At its undriven end, a 16 mm ball screw needs radial support that lets it grow with heat. The same part backs the axis's rubber end stop.

- Bearing: 10 x 26 x 8 mm, fixed on the screw. It must be free to move 0.5 mm each way.
- The screw's axis is 30 mm above the part's seat in the floor.
- The seat is 42 mm wide and milled 2 mm deep into the floor, with two holes for M4 screws from below, at ±12 mm, 6 mm from the end plate.
- The end plate stands square to the screw and can back this part.
- The stop ring is 26 mm outside with an 18 mm bore. It sits on the side away from the end plate and pushes with up to 3.5 kN.
- The part may take up to 14 mm of length from the end plate.
- 300 a year.

Two jobs share 12 mm of length, so the bearing and the rubber ring sit back to back with a web between them. The bearing's seat is 9 mm deep for an 8 mm bearing, which gives the float. The ring's recess is 1 mm deep. That leaves a 2 mm web, and the ring's force never reaches the bearing.

At 3.5 kN the web bends about its outer edge: with a 2 mm lever over 82 mm of circumference, the stress is about 130 MPa. 6061-T6 yields at about 275 MPa.

The block is 40 mm wide and stands flat against the end plate, so the push goes there and not into its two M4 screws. It has no dowels: the play of its two screws lets it be lined up with the ball screw. It is milled from plate, bored and anodised. An 18 mm hole lets the screw through the web.

The part in build123d (millimetres):

```python
"""Idle block.

The origin is on the screw's axis, at the end plate's face; y runs away from the end plate and z up, with the floor's seat at z = -30.
"""

import math
from collections import namedtuple
from types import SimpleNamespace as Sizes
from build123d import *

Thread = namedtuple("Thread", "pitch clearance counterbore head key")
METRIC = {2: Thread(0.4, 2.4, 4.4, 3.8, 1.5), 3: Thread(0.5, 3.4, 6, 5.5, 2.5), 4: Thread(0.7, 4.5, 8, 7, 3),
          5: Thread(0.8, 5.5, 9.5, 8.5, 4), 6: Thread(1, 6.6, 11, 10, 5), 8: Thread(1.25, 9, 14, 13, 6)}  # ISO 4762
LEAD_IN = 0.4
SLIP = 0.02
MOTOR_60 = Sizes(frame=60, length=85, flange=7, seam=62, pilot=50, circle=70, bolt=(5, 16), shaft=(14, 30), rotor=28,
                 terminal=(27, 50, 36, 12), outlet=(61, 83, 24, 12), power=((37, 27), (97, 16)), encoder=((40, 66), (89, 57)),
                 aside=4, flute=85, pads=(), notch=(7, 3), rated=1.27, peak=3.82)
MOTOR_40 = Sizes(frame=40, length=90, flange=5, seam=68, pilot=30, circle=46, bolt=(4, 12), shaft=(8, 25), rotor=18,
                 terminal=(40, 60, 24, 11), outlet=(70, 88, 22, 12), power=((25, 40), (79, 26)), encoder=((29, 75), (68, 68)),
                 aside=-1, flute=49, pads=((-1, 69, 88, 26), (1, 49, 66, 30)), notch=None, rated=0.32, peak=0.95)
SCREW_16 = Sizes(d=16, ball=3.2, drive=10, bearing=(12, 28, 8), fixed="7001", idle_bearing=(10, 26, 8), idle="6000", clip=(9.6, 1, 3.3),
                 spacer=5, locknut=(22, 19, 8), coupling=(32, 25, 8.5), clamp=(3, 10), nut=(28, 37), flange=(48, 40), circle=38,
                 nut_screw=5, nut_angles=(0, 45, 135, 180, 225, 315), bumper=(26, 18, 9), block=(40, 18), shoulder=4, foot=22,
                 block_screw=5, block_gauge=24, retainer_holes=(14.5, 13), retainer_bore=24, abutment=12.5, chin=5, front=12.5)
SCREW_12 = Sizes(d=12, ball=2.4, drive=6, bearing=(8, 22, 7), fixed="708", idle_bearing=(6, 15, 5), idle="696", clip=(5.7, 0.7, 2.7),
                 spacer=3, locknut=(16, 14, 6), coupling=(22, 22, 7), clamp=(2, 6), nut=(24, 35), flange=(40, 30), circle=32,
                 nut_screw=4, nut_angles=(30, 150, 210, 330), bumper=(22, 16, 7), block=(32, 14), shoulder=3, foot=18,
                 block_screw=4, block_gauge=18, retainer_holes=(11.5, 9.5), retainer_bore=18, abutment=7.8, chin=8.5, front=13.5)
NUT_FLANGE = 10
BLOCK_AXIS = 30
IDLE_BLOCK = 12
BUMPER_SUNK, BUMPER_WEB, FLOAT = 1, 2, 0.5
SHAFT_GAP = 1.5
BRAKE = Sizes(d=48, length=14, bore=18, circle=42, flange=7, journal=8, flat=3, hub=(12, 11, 5), disc=(34, 2), lead=(20, 14.5))
BRAKE_BLOCK, BRAKE_LEGS = 62, 4  # width and length of legs of the Z axis's block, which also holds a brake
EG15 = Sizes(name="EGH15CA", rail=(15, 12.5), pitch=60, screw=(4, 16), sink=5.3, block=(34, 56.8, 24), steel=39.8, under=4.5,
             holes=(26, 26), tap=(4, 6), port=18.5, nipple=(5, 5.7), grams_mm=1.25, grams=150)
MGN15 = Sizes(name="MGN15C", rail=(15, 10), pitch=40, screw=(3, 10), sink=4.5, block=(32, 42.1, 16), steel=26.7, under=4,
              holes=(25, 20), tap=(3, 4), port=13, nipple=None, grams_mm=1.06, grams=59)
MGW12 = Sizes(name="MGW12H", rail=(24, 8.5), pitch=40, screw=(4, 10), sink=4.5, block=(40, 60.4, 14), steel=45.6, under=3.4,
              holes=(28, 28), tap=(3, 3.6), port=11, nipple=None, grams_mm=1.49, grams=103)
X = Sizes(name="X", length=764, cap=12, width=135, wall=10, top=48, heel=1, axis=40, motor=MOTOR_60, side=1, sense=1,
          cover=106, lip=60, eave=69, crown=74.5, ribs=(17, 12), slot=20, grooves=(9.5, 28), end_screws=((62.5, 43), (44.5, 5.5)),
          carriage=140, wing=(57, 68, 79), pose=560, sensors=(109, 602, 630),
          ahead=6, floor=12, tray_slot=8, screw=SCREW_16, guide=EG15, rails=(-39, 39), rail_seat=10, rail_span=(26, 726),
          blocks=(32, 108), block_screws=((54, 25), (54, 25)), hump=(30, 68), wing_taps=(6, (15, 125)), wing_dowel=40, nut_screws=20, grease=(6, 54.5))
Z = Sizes(name="Z", length=498, cap=12, width=102, wall=9, top=47, heel=1, axis=38, motor=MOTOR_60, side=1, sense=1,
          cover=82, lip=57, eave=65.5, crown=69, ribs=(17, 8), slot=17.5, grooves=(7.5, 24), end_screws=((46, 42), (40, 5)),
          carriage=116, wing=(43, 52, 72), pose=290, sensors=(157,),
          ahead=46, floor=8.5, tray_slot=8, screw=SCREW_16, guide=MGN15, rails=(-25.5, 25.5), rail_seat=5, rail_span=(39, 429),
          blocks=(24, 66.5), block_screws=((24, 6), (52.5, 35)), hump=(22, 64), wing_taps=(5, (30, 77)), wing_dowel=101, nut_screws=16, grease=(5, 52))
Y = Sizes(name="Y", length=390, cap=10, width=65, wall=9, top=37, heel=3, axis=38, motor=MOTOR_40, side=-1, sense=-1,
          cover=44, lip=57.5, eave=65, crown=66, ribs=(10, 4), slot=22, grooves=(), end_screws=((27.5, 30), (27.5, 6)),
          carriage=67, wing=(25, 33, 69), pose=239, sensors=(82, 268, 339), wing_taps=(5, (8, 59)), wing_dowel=33.5,
          ahead=47, floor=8.5, tray_slot=14, screw=SCREW_12, guide=MGW12, rails=(0,), rail_seat=6.5, rail_span=(13, 335),
          blocks=(18.5,), block_screws=((23.5, 6),), hump=(8, 60), nut_screws=25, grease=None)
INSIDE_R = 3
DOWEL_FLOAT = 0.5  # a piece goes onto two dowels with a reamed hole and a slot, which has this room each way for their distance
PLATE = 15
UPRIGHT_AT = 65
ARM_PLATE, ARM_AT = (110, 96, 12), (368, 452)  # width, height, thickness; the arm's tip and centre height
COLUMN_GAP = 0.3
for m in (X, Z, Y):  # stations along each screw, from the motor plate inward
    m.plate = m.length - m.cap
    m.coupling_at = m.length - m.motor.shaft[1] - SHAFT_GAP - m.screw.coupling[2]
    m.locknut_at = m.coupling_at - 0.5 - m.screw.locknut[2]
    m.retainer_at = m.locknut_at - m.screw.spacer
    m.bearings_at = m.retainer_at - 2 * m.screw.bearing[2]
    m.block_at = m.bearings_at - m.screw.shoulder
    m.legs, m.idle_width = (BRAKE_LEGS, BRAKE_BLOCK) if m is Z else (0, m.screw.block[0])
    m.idle_face = m.cap + (0 if m is Y else m.legs + IDLE_BLOCK)
    m.idle_at = m.idle_face - BUMPER_SUNK - (0 if m is Y else BUMPER_WEB) - FLOAT - m.screw.idle_bearing[2]
    m.proud = m.screw.bumper[2] - BUMPER_SUNK
    m.core = m.block_at - m.proud - m.ahead - m.pose
    m.back = m.pose - NUT_FLANGE - m.proud - m.idle_face
    m.seat = m.rail_seat + m.guide.block[2]
    m.wing_mid = (m.wing[0] + m.wing[1]) / 2
FOOT_TOP = X.wing[2] + PLATE
UPRIGHT_FACE = X.pose + UPRIGHT_AT
ARM_FACE = UPRIGHT_FACE - Z.wing[2] - ARM_PLATE[2]
X.place, X.on, X.moves = Location(), "base", "column"
Z.place, Z.on, Z.moves = Location((0, UPRIGHT_FACE, FOOT_TOP + COLUMN_GAP), (90, 0, 0)), "column", "arm"
Y.place, Y.on, Y.moves = Plane((ARM_AT[0], ARM_FACE, ARM_AT[1]), x_dir=(0, 0, 1), z_dir=(0, -1, 0)).location, "arm", "tool"
REAR = (0, 1, 0)
FRONT = (0, -1, 0)
DOWN = (0, 0, -1)
HANGING = (Align.CENTER, Align.CENTER, Align.MAX)
BOTH = (-1, 1)
Holes = namedtuple("Holes", "kind d way points depth through sink pointed onward slotted", defaults=(False, 0, False, 0, False))
DRILL_POINT = 0.3  # length of a 118 degree point for each mm of diameter


def mouths(holes):
    return [Plane(point, z_dir=holes.way).location for point in holes.points]


def round_holes(holes):
    return holes._replace(points=holes.points[:1]) if holes.slotted else holes


def dowel_slot(holes, offset=0):
    """The mouth of a dowel pair's slot, offset outward; the pin slips between its flanks."""
    first, second = map(Vector, holes.points)
    with BuildSketch(Plane(second, x_dir=second - first, z_dir=-Vector(holes.way)), mode=Mode.PRIVATE) as slot:
        SlotCenterToCenter(2 * DOWEL_FLOAT, holes.d + SLIP + 2 * offset)
    return slot.sketch


def cut_holes(table):
    """Cuts each pattern of a hole table into the part that is being built."""
    for h in table.values():
        d, depth = h.d, h.depth
        if h.slotted:
            extrude(dowel_slot(h), amount=depth, mode=Mode.SUBTRACT)
            extrude(dowel_slot(h, LEAD_IN), amount=LEAD_IN, taper=45, mode=Mode.SUBTRACT)
        with Locations(*mouths(round_holes(h))):
            Cylinder((METRIC[h.d].clearance if h.kind == "clear" else h.d) / 2, h.depth, align=HANGING, mode=Mode.SUBTRACT)
            if h.sink:
                Cylinder(METRIC[h.d].counterbore / 2, h.sink, align=HANGING, mode=Mode.SUBTRACT)
            if h.kind == "tap" and not h.through:
                d, depth = h.d - METRIC[h.d].pitch, h.onward or h.depth + 2 * METRIC[h.d].pitch
                Cylinder(d / 2, depth, align=HANGING, mode=Mode.SUBTRACT)
            if h.pointed:
                with Locations((0, 0, -depth)):
                    Cone(0, d / 2, DRILL_POINT * d, align=HANGING, mode=Mode.SUBTRACT)
            if h.kind in ("ream", "seat"):
                Cone(h.d / 2, h.d / 2 + LEAD_IN, LEAD_IN, align=HANGING, mode=Mode.SUBTRACT)


def block(xs, ys, zs, mode=Mode.ADD):
    """A box between two values on each axis."""
    with Locations((sum(xs) / 2, sum(ys) / 2, sum(zs) / 2)):
        Box(*(abs(b - a) for a, b in (xs, ys, zs)), mode=mode)


def patch(xs, ys, radius=0, mode=Mode.ADD):
    """A rectangle between two values on each axis of the sketch."""
    with Locations((sum(xs) / 2, sum(ys) / 2)):
        sides = abs(xs[1] - xs[0]), abs(ys[1] - ys[0])
        RectangleRounded(*sides, radius, mode=mode) if radius else Rectangle(*sides, mode=mode)


def run_along(section, start, end, mode=Mode.ADD):
    """Extrudes a cross-section along the module."""
    extrude(Plane.XZ.offset(-start) * section, amount=end - start, dir=REAR, mode=mode)


def polar(radius, angle):
    return radius * math.cos(math.radians(angle)), radius * math.sin(math.radians(angle))


def rows(pattern, z):
    return [(side * pattern[0], y, z) for y in pattern[1] for side in BOTH]


def block_section(s, width=None):
    with BuildSketch() as section:
        patch([side * (width or s.block[0]) / 2 for side in BOTH], (-BLOCK_AXIS, s.block[1]))
        fillet(section.vertices().group_by(Axis.Y)[-1], INSIDE_R)
    return section.sketch


def idle_block_holes(m):
    s = m.screw
    seat = s.idle_bearing[2] + 2 * FLOAT
    table = {"screws": Holes("tap", 4, DOWN, rows((s.block_gauge / 2, [m.legs + IDLE_BLOCK / 2]), -BLOCK_AXIS), 10),
             "bearing": Holes("seat", s.idle_bearing[1], FRONT, [(0, m.legs, 0)], seat),
             "ball screw": Holes("recess", s.bumper[1], FRONT, [(0, m.legs + seat, 0)], IDLE_BLOCK - seat, True),
             "bumper": Holes("recess", s.bumper[0] + 0.2, REAR, [(0, m.legs + IDLE_BLOCK, 0)], BUMPER_SUNK)}
    if m is Z:
        table["brake screws"] = Holes("tap", 3, FRONT, [(x, m.legs, z) for x, z in brake_bolts()], IDLE_BLOCK, True)
    return table


def brake_bolts():
    return [polar(BRAKE.circle / 2, angle) for angle in (30, 150, 270)]


m = X

with BuildPart() as housing:
    run_along(block_section(m.screw, m.idle_width), 0, m.legs + IDLE_BLOCK)
    if m is Z:
        block((-BRAKE.d / 2 - 1, BRAKE.d / 2 + 1), (0, m.legs), (-BLOCK_AXIS, BLOCK_AXIS), Mode.SUBTRACT)
    cut_holes(idle_block_holes(m))

result = housing.part
```
